- The turning body of a robot arm, between waist and shoulder drives. 30 a year.
- Datum: the waist reducer's output face; z up its axis, x forward.
- That face: 170 mm pilot, six M8 threads on a 154 mm circle, at 60, 90, 120, 240, 270 and 300° from x. The screws must go in from above.
- Waist gear: 132 mm across, z = 17 to 33. Its motor hangs in from above at x = -86, face at z = 62.5, pilot 95 mm, four M8 on 115 mm; the 48 mm pinion meshes with the gear.
- Shoulder axis: level, at x = 150, z = 175. Reducer seat at y = -45: bore 190 mm, eight M8 on 206 mm. Motor seat at y = 20: pilot 110 mm, four M8 on 145 mm.
- A 45 mm cable pipe rises on the waist axis.
- Peak torques: 1,220 N m at the waist, 1,960 N m at the shoulder.
- Both gear rooms hold grease. The turning range must be limited by an adjustable stop. Its fixed half is a raised M10 screw head at the rear of the waist reducer's flange, on a 233 mm circle, 16 mm across, z = -18 to -8. The flange's top lies at z = -28.

Two drives at right angles, a gear room and a motor seat would take many welded pieces, and their seats would warp. One sand casting holds them all. It is iron, for stiffness; its weight stays near the waist, where no joint has to lift it.

The mould parts on the upright plane through the waist axis, square to the shoulder axis. Both shoulder seats then draw without a core. A web 44 mm thick joins the shoulder's ring to the round foot, and takes the side load when the waist swings.

The gear room is milled from below, 138 mm wide for 3 mm round the gear. The pinion's room is bored from the motor's seat, 56 mm wide, and opens into it. Six counterbored holes let M8 x 60 screws reach the reducer from above.

Under the rim are five M12 threads for stop screws. The front one stops the turn at 172° each way, and must always be fitted: a screw elsewhere, alone, only shifts the range, and lets the arm twist its cables too far. A second screw, 60 or 120° round from the front, cuts the turn to its side to 112 or 52°. The screws are set before the turret goes on. An M12 x 16 is 28 mm long with its head, and the gap over the reducer's flange is 24 mm, so to change them later the turret must come off. Each gear room has an inlet and an outlet for grease.

CAD program (build123d, mm):

```python
"""Turret. The waist reducer's output face, the brief's datum, lies at z = 275 here."""

import functools
import math
from build123d import *

X, Y, Z = Vector(1, 0, 0), Vector(0, 1, 0), Vector(0, 0, 1)
CUT = Mode.SUBTRACT


def on(origin=(0, 0, 0), up=Z, x=None):
    """The place of a face: its origin, and the way it looks."""
    return Plane(origin, x or (Y if abs(Vector(up).X) > 0.5 else X), up).location


def on_circle(d, angles):
    return [(d / 2 * math.cos(math.radians(a)), d / 2 * math.sin(math.radians(a))) for a in angles]


def bolt_circle(d, count, start=0):
    return on_circle(d, [start + 360 * k / count for k in range(count)])


THREAD_PITCH = {3: 0.5, 4: 0.7, 5: 0.8, 6: 1.0, 8: 1.25, 10: 1.5, 12: 1.75, 16: 2.0}
CLEARANCE = {3: 3.4, 4: 4.5, 5: 5.5, 6: 6.6, 8: 9.0, 10: 11.0, 12: 13.5, 16: 17.5}
COUNTERBORE = {4: 7.5, 5: 9.5, 6: 11.0, 8: 14.5, 10: 17.5, 16: 32.0}
DRILL_POINT = 140
LEAD_IN = 0.5
DRAFT = 2
STOCK = 3  # on the machined faces of castings
SHOULDER_X = 150
SHOULDER_Z = 450
ARM_SIDE = -85  # the lower arm's inner face, from the middle plane
PILOT_DEPTH = 4
SERVO = {
    130: dict(pcd=145, screw=8, pilot=110, lip=12, shaft=24, reach=50, stator=125, brake=35, encoder=40),
    100: dict(pcd=115, screw=8, pilot=95, lip=10, shaft=19, reach=45, stator=108, brake=32, encoder=32),
    80: dict(pcd=90, screw=5, pilot=70, lip=8, shaft=19, reach=35, stator=85, brake=32, encoder=30),
    60: dict(pcd=70, screw=4, pilot=50, lip=7, shaft=14, reach=30, stator=68, brake=28, encoder=24),
    40: dict(pcd=46, screw=3, pilot=30, lip=5, shaft=8, reach=22, stator=55, brake=24, encoder=21),
}
REDUCER = {
    "J1": dict(flange=250, lip=12, pcd=233, count=14, screw=10, body=199, back=25, face=40, out=170, out_screw=8, out_holes=on_circle(154, (60, 90, 120, 240, 270, 300)), bore=70),
    "J2": dict(flange=222, lip=15, pcd=206, count=8, screw=8, body=190, back=25, face=40, out=160, out_screw=10, out_holes=bolt_circle(128, 12, 15), bore=40),
    "J3": dict(flange=159, lip=12, pcd=146, count=8, screw=6, body=132, back=22, face=36, out=110, out_screw=8, out_holes=bolt_circle(86, 12, 15), bore=28),
    "J6": dict(flange=88, lip=8, pcd=79, count=6, screw=4, body=70, back=8, face=24, out=62, out_screw=4, out_holes=bolt_circle(52, 4, 22.5), bore=18),
}
NIPPLE, DRAIN_PLUG, GREASE_PITCH, GREASE_THREAD = 6, 8, 1, 9  # DIN 71412 and DIN 906, both with taper threads of this pitch; the plug is out while grease is pumped in, and vents the room
BASE_TOP = 235
WAIST_DOGS = on_circle(REDUCER["J1"]["pcd"], (0, 60, -60, 120, -120))
TURRET_R, TURRET_FLOOR, TURRET_TOP = 128, BASE_TOP + REDUCER["J1"]["face"], 330
WAIST_MODULE = 2
WAIST_TEETH = (22, 64)
WAIST_GEAR_Z = 292
WAIST_MOTOR_X = -WAIST_MODULE * sum(WAIST_TEETH) / 2
WAIST_MOTOR_Z = WAIST_GEAR_Z + SERVO[100]["reach"] + 0.5
WAIST_ROOM, WAIST_ROOM_TOP, WAIST_PINION_ROOM, WAIST_PINION_FLOOR = 138, 316, 56, 280
WAIST_PIPE = (39, 45, 125)
TURRET_SEAT = WAIST_ROOM_TOP + 4  # of the screws into the waist reducer
SHOULDER_RING, SHOULDER_SEAT, SHOULDER_MOTOR_Y, SHOULDER_WEB = 118, ARM_SIDE + REDUCER["J2"]["face"], 20, 20


def block(x0, x1, y0, y1, z0, z1, mode=Mode.ADD, at=Location()):
    with Locations(at * Pos(x0, y0, z0)):
        Box(x1 - x0, y1 - y0, z1 - z0, align=Align.MIN, mode=mode)


def rod(d, z0, z1, mode=Mode.ADD, at=Location(), points=((0, 0),)):
    with Locations(*(at * Pos(x, y, (z0 + z1) / 2) for x, y in points)):
        Cylinder(d / 2, abs(z1 - z0), mode=mode)


def turned(profile, mode=Mode.ADD, at=Location(), points=((0, 0),)):
    """A revolve of (radius, z) corners about the z of at."""
    half = Face(Wire.make_polygon([(r, 0, z) for r, z in profile]))
    with Locations(*(at * Pos(x, y) for x, y in points)):
        add(Solid.revolve(half, 360, Axis.Z), mode=mode)


def drafted(outline, up, down, edge=0, at=Location(), angle=DRAFT):
    """A cast boss on a sketch in the parting: drafted to both sides, its rims rounded."""
    for height, way in ((up, 1), (down, -1)):
        if height:
            half = Solid.extrude_taper(outline.face(), Z * way * height, angle)
            add((half.fillet(edge, half.faces().sort_by(Axis.Z)[-(way > 0)].edges()) if edge else half).moved(at))


def blend(radius):
    """Rounds the corners where the last feature meets the casting."""
    fillet([edge for edge in edges(Select.NEW) if edge.length > 0.01], radius)


def end_stock(face, half):
    """Trims the stock on a face that stands square to the parting (along its x) to a roof, which draws."""
    ridge = 1.8 + half * math.tan(math.radians(1.2))
    with BuildSketch(Plane(face * on(up=X))) as roof:
        Polygon((-half, 1.8), (0, ridge), (half, 1.8), (half, 12), (-half, 12), align=None)
    extrude(roof.sketch, half, both=True, mode=CUT)


def drilled(at, points, d, depth):
    rod(d, -depth, 0, CUT, at, points)


def tapped(at, points, size, depth):
    """Blind threads, drawn at the major diameter, with the tap drill's run-out below."""
    core, floor = (size - THREAD_PITCH[size]) / 2, depth + 3 * THREAD_PITCH[size]
    turned([(0, 0), (size / 2, 0), (size / 2, -depth), (core, -depth), (core, -floor), (0, -floor - core / math.tan(math.radians(DRILL_POINT / 2)))], CUT, at, points)


def grease_ports(ports):
    """ports: for each gear room, its inlet and its outlet as (face, depth to the room)."""
    for room in ports:
        for size, (face, depth) in zip((NIPPLE, DRAIN_PLUG), room):
            rod(size, -GREASE_THREAD, 2, CUT, face)
            rod(size - GREASE_PITCH, -depth, 0, CUT, face)


def counterbored(seat, points, size, grip, above):
    """Clearance holes below a screw's seat, and room for its head above."""
    rod(CLEARANCE[size], -grip, 0, CUT, seat, points)
    rod(COUNTERBORE[size], 0, above, CUT, seat, points)


def bored(at, d, depth):
    """A seat with its lead-in."""
    turned([(0, 0), (d / 2 + LEAD_IN, 0), (d / 2, -LEAD_IN), (d / 2, -depth), (0, -depth)], CUT, at)


def servo_holes(size):
    return bolt_circle(SERVO[size]["pcd"], 4, 45)


def case_holes(joint):
    r = REDUCER[joint]
    return bolt_circle(r["pcd"], r["count"], 0 if joint == "J1" else 180 / r["count"])


SHOULDER_FACE = on((SHOULDER_X, SHOULDER_SEAT, SHOULDER_Z), -Y)
SHOULDER_BACK = on((SHOULDER_X, SHOULDER_MOTOR_Y, SHOULDER_Z), Y)
TURRET_UNDER = on((0, 0, TURRET_FLOOR - PILOT_DEPTH), -Z)
WAIST_MOTOR_FACE = Pos(WAIST_MOTOR_X, 0, WAIST_MOTOR_Z)
PARTING_Y = on(up=-Y)  # sketches in x and z
TURRET_PORTS = [((Rot(0, 0, -105) * on((TURRET_R - 0.5, 0, 284), X), TURRET_R - WAIST_ROOM / 2), (Rot(0, 0, 80) * Pos(48, 0, TURRET_TOP - 2), 14)),  # J1: in low through the rim, out at the top
                tuple((SHOULDER_BACK * Pos(0, side * 82), SHOULDER_MOTOR_Y - SHOULDER_SEAT - REDUCER["J2"]["back"] - 1) for side in (1, -1))]  # J2: under and over the motor, to the reducer's back


@functools.cache
def turret_pattern():
    under, ring = TURRET_FLOOR - PILOT_DEPTH, Pos(SHOULDER_X, SHOULDER_Z)
    with BuildSketch() as web:
        Polygon((30, 310), (118, 280), (215, 362), (150, 376), (76, 432), (42, 452), align=None)
        fillet(web.vertices(), 8)
    with BuildSketch() as motor_pad:
        Polygon((-143, 290), (-120, 278), (-29, 290), (-29, WAIST_MOTOR_Z + 4), (-143, WAIST_MOTOR_Z + 4), align=None)
        fillet(motor_pad.vertices(), 7)
    with BuildPart() as pattern:
        turned([(0, under - 6), (TURRET_R - 4, under - 6), (TURRET_R, under + 2), (TURRET_R - 2, 308), (TURRET_R - 6, 317), (TURRET_R - 16, 322), (0, TURRET_TOP + 2)])
        end_stock(TURRET_UNDER, TURRET_R + 1)
        drafted(web.sketch, SHOULDER_WEB + 8, SHOULDER_WEB - 4, 5, PARTING_Y)
        drafted(motor_pad.sketch, 56, 56, 4, PARTING_Y)
        blend(5)
        front, back = STOCK - SHOULDER_SEAT, -SHOULDER_MOTOR_Y - STOCK
        turned([(50, back), (SHOULDER_RING - 16, back), (SHOULDER_RING - 4, back + 9), (SHOULDER_RING, 0), (SHOULDER_RING - 2, front), (92, front), (91, 21), (50, 21), (49, 0)], at=PARTING_Y * ring)
    return pattern.part


j1, j2 = REDUCER["J1"], REDUCER["J2"]
with BuildPart() as turret:
    add(turret_pattern())
    rod(300, 0, 10, CUT, TURRET_UNDER)
    bored(TURRET_UNDER, j1["out"], PILOT_DEPTH)
    rod(WAIST_ROOM, TURRET_FLOOR, WAIST_ROOM_TOP, CUT)
    tapped(TURRET_UNDER, WAIST_DOGS, 12, 17)
    rod(50, TURRET_TOP - 2, TURRET_TOP + 5, CUT)
    drilled(Pos(0, 0, TURRET_TOP - 2), [(0, 0)], WAIST_PIPE[1], 20)
    counterbored(Pos(0, 0, TURRET_SEAT), j1["out_holes"], 8, 50, 30)
    block(-150, -28, -60, 60, WAIST_MOTOR_Z, WAIST_MOTOR_Z + 10, CUT)
    bored(WAIST_MOTOR_FACE, SERVO[100]["pilot"], PILOT_DEPTH)
    drilled(WAIST_MOTOR_FACE, [(0, 0)], WAIST_PINION_ROOM, WAIST_MOTOR_Z - WAIST_PINION_FLOOR)
    tapped(WAIST_MOTOR_FACE, servo_holes(100), 8, 14)
    rod(2 * SHOULDER_RING + 4, 0, 10, CUT, SHOULDER_FACE)
    bored(SHOULDER_FACE, j2["body"], j2["back"] + 2)
    tapped(SHOULDER_FACE, case_holes("J2"), 8, 18)
    rod(2 * SHOULDER_RING - 14, 0, 10, CUT, SHOULDER_BACK)
    bored(SHOULDER_BACK, SERVO[130]["pilot"], 40)
    tapped(SHOULDER_BACK, servo_holes(130), 8, 16)
    grease_ports(TURRET_PORTS)

result = turret.part
```
